The gyro on a quadcopter's flight board is upset by vibration from the rotors, which turn at 9,000 rpm in hover. Four equal supports carry the board above the deck and must keep that shake away from it.

- The loaded board weighs 34 g.
- The supports are centred at (±23, ±23) mm from the board's middle, 5 mm inside its long edges.
- Solder tails reach 1.4 mm below the board and mustn't touch the deck.
- The board should swing at no more than 50 Hz on its supports.
- Eight supports are needed a year, for dry use.

Hover shakes the board at 9,000 / 60 = 150 Hz, so a mount that swings near 50 Hz passes on only a small part. For 34 g, that means about 3.4 N/mm at most from all four supports together.

Rubber posts this small would be far too stiff under so light a board. Soft open-cell polyurethane foam, at about 0.06 MPa, suits it. A block 10 mm square and 8 mm high gives 0.06 x 100 / 8 = 0.75 N/mm, and four give 3 N/mm, or 47 Hz.

Ten millimetres also brings the block just to the board's edge. The 8 mm height leaves 6.6 mm under the solder tails, and the board's weight sinks it only 0.1 mm.

The blocks are cut from sheet with adhesive on both faces; a screw would carry the vibration past the foam.

CAD program (CadQuery, mm):

```python
"""Foam damper."""

import cadquery as cq

EDGE_R = 1  # upright corners of the block
DAMPER_W = 10
DAMPER_H = 8

result = (
    cq.Workplane("XY")
    .box(DAMPER_W, DAMPER_W, DAMPER_H, centered=(True, True, False))
    .edges("|Z")
    .fillet(EDGE_R)
)
```
